The outer end of a prosthetic ring finger is a rigid tip under a rubber cap. Dimensions start at the finger's middle joint: x along the finger, y to the nail, z across.

- It joins a link that ends at x = 10.5 with a face about 10.8 mm high and 11.6 mm wide. From this face a tang, 6 mm high and 4.2 mm wide, reaches to x = 21.5. The tang has 1.6 mm cross holes at x = 13.5 and 18.5, for 2 x 8 mm tapping screws.
- The rubber cap is 1.3 mm thick and 10.4 mm across at its open rim. It ends in a ball of 4.7 mm radius, centred at x = 40.3, y = -5.1. The rim lies 8.3 mm behind that centre. The cap points 20° toward the palm and is glued on.
- Outside, finger and cap should run on without a step that catches on cloth.
- Load: 0.5 kg on the cap's palm side, about 36 mm from the joint.
- 40 a year.

A fixed bend of 20° replaces a last joint, so the shape is a smooth curve that ends in a peg for the cap. At 40 a year a mould would not pay, so it is sintered in PA12.

The body starts with the link's outline at x = 10.5 and narrows toward the cap. It is cut square to the cap's direction where the rim sits, and a peg goes on from there. The peg follows the inside of the rubber with 0.03 mm left for glue, so the cap's surface continues the body's.

A slot, 6.2 mm high and 4.4 mm wide, slips over the tang and is 0.4 mm deeper than the tang is long, so the two faces close at the seam. The screws enter from one side. Their heads sit in 4.1 mm counterbores and their threads cut into the tang, so the tip's own holes are 2.2 mm clear. Both seats lie at z = -3.7. At x = 18.5 the body reaches only 5.5 mm from its middle, so a seat at z = -4 would be 1.5 mm deep, and the screw's head, about 1.7 mm high, would stand 0.1 mm or more proud, where cloth can catch. At z = -3.7 the seat is 1.8 mm deep and the head lies just under the surface. The screws' points reach z = 4.3 and their holes end at z = 4.6, which leaves 0.8 mm of skin on the far side. If the screws alone carried the load, the outer one would see roughly 4.9 N x 22.5 mm / 5 mm = 22 N and the inner one 4.9 N x 17.5 mm / 5 mm = 17 N.

CAD program (CadQuery, mm):

```python
"""Ring tip."""

import math
import cadquery as cq

TIP_BEND = 20
SEAM, TANG_END, TANG_H, TANG_W, TIP_SCREWS, TIP_SCREW_SEAT = 10.5, 21.5, 6, 4.2, (13.5, 18.5), 3.7  # the seat sinks the outer screw's head under the surface
PAD_D, PAD_R, PAD_SKIRT, PAD_T = 10.4, 4.7, 8.3, 1.3  # the rubber cap of a tip


def polar(r, angle):
    return r * math.cos(math.radians(angle)), r * math.sin(math.radians(angle))


def section(x, y0, y1, z0, z1, n):
    """The outline across X at x. n: 2 an ellipse, 3 full, 6 nearly square."""
    y, z, edges = (y0 + y1) / 2, (z0 + z1) / 2, []
    for high in (z1 - z, z0 - z):
        turns = [k * math.pi / 200 for k in range(201)]
        fine = [cq.Vector(x, y + (y1 - y) * math.copysign(abs(math.cos(t)) ** (2 / n), math.cos(t)), z + high * abs(math.sin(t)) ** (2 / n) * (0 < k < 200)) for k, t in enumerate(turns)]
        run = [0]
        for a, b in zip(fine, fine[1:]):
            run.append(run[-1] + (b - a).Length)
        points = [fine[0]]
        for k in range(1, 12):
            s = run[-1] * k / 12
            i = sum(r <= s for r in run) - 1
            points.append(fine[i] + (fine[i + 1] - fine[i]) * ((s - run[i]) / (run[i + 1] - run[i])))
        points.append(fine[-1])
        ways = [cq.Vector(0, 0, way * math.copysign(run[-1] / 12, high)) for way in (1, -1)]
        edges.append(cq.Edge.makeSpline(points, tangents=ways, parameters=[float(k) for k in range(13)], scale=False))
    return cq.Wire.assembleEdges(edges)


def even(rows, count=22):
    """Rows at even steps, on curves that pass through the given ones and never overshoot them."""
    steps = [math.hypot(b[0] - a[0], max(abs(v - u) for u, v in zip(a[1:5], b[1:5]))) for a, b in zip(rows, rows[1:])]
    rates = [[(v - u) / h for u, v in zip(a, b)] for a, b, h in zip(rows, rows[1:], steps)]
    slopes = [rates[0], *([2 * p * q / (p + q) if p * q > 0 else 0 for p, q in zip(a, b)] for a, b in zip(rates, rates[1:])), rates[-1]]
    out = []
    for i in range(count):
        s, k = i * sum(steps) / (count - 1), 0
        while k < len(steps) - 1 and s > steps[k]:
            s, k = s - steps[k], k + 1
        t, h = s / steps[k], steps[k]
        out.append([(1 + 2 * t) * (1 - t) ** 2 * a + t * (1 - t) ** 2 * h * p + t * t * (3 - 2 * t) * b + t * t * (t - 1) * h * q for a, b, p, q in zip(rows[k], rows[k + 1], slopes[k], slopes[k + 1])])
    return out


def body(rows, count=22):
    """A smooth solid along X through rows (x, y0, y1, z0, z1, n)."""
    return cq.Workplane(obj=cq.Solid.makeLoft([section(*r) for r in even(rows, count)]))


def pad_plane(x, y, angle):
    """Its origin is the centre of the tip's ball, its y runs out of the tip and its x to the palm side."""
    return cq.Plane(origin=(x, y, 0), xDir=(*polar(1, -angle - 90), 0), normal=(0, 0, 1))


def thimble(plane, under=0):
    """The outside of a tip pad, or what lies so far under it."""
    r, draft = PAD_R - under, math.degrees(math.atan2(PAD_D / 2 - PAD_R, PAD_SKIRT))
    return (
        cq.Workplane(plane)
        .moveTo(0, r)
        .lineTo(0, -PAD_SKIRT)
        .lineTo(PAD_D / 2 - under, -PAD_SKIRT)
        .lineTo(*polar(r, draft))
        .threePointArc(polar(r, 45), (0, r))
        .close()
        .revolve(360, (0, 0), (0, 1))
    )


length = 45

rows = [(SEAM, -5, 5.8, -5.8, 5.8, 2.6), (length - 22, -4.9, 5.5, -5.4, 5.4, 2.5), (length - 15, -6.9, 4.2, -5.3, 5.3, 2.05), (length - 9, -9, 1.9, -5.1, 5.1, 2)]

slot = cq.Workplane("XY").box(TANG_END + 0.4 - SEAM, TANG_H + 0.2, TANG_W + 0.2, centered=False).translate((SEAM, -TANG_H / 2 - 0.1, -TANG_W / 2))

screws = cq.Workplane("XY", origin=(0, 0, -TIP_SCREW_SEAT)).pushPoints([(x, 0) for x in TIP_SCREWS])
heads = screws.circle(4.1 / 2).extrude(-3)
shanks = screws.circle(2.2 / 2).extrude(8.3)  # 0.3 past the screw's point

plane = pad_plane(length - PAD_R, -5.1, TIP_BEND)
beyond = cq.Workplane(plane).center(0, 10 - PAD_SKIRT).rect(40, 20).extrude(20, both=True)

result = (
    body(rows, count=14)
    .cut(slot)
    .cut(heads)
    .cut(shanks)
    .cut(beyond)
    .union(thimble(plane, PAD_T + 0.03))
)
```
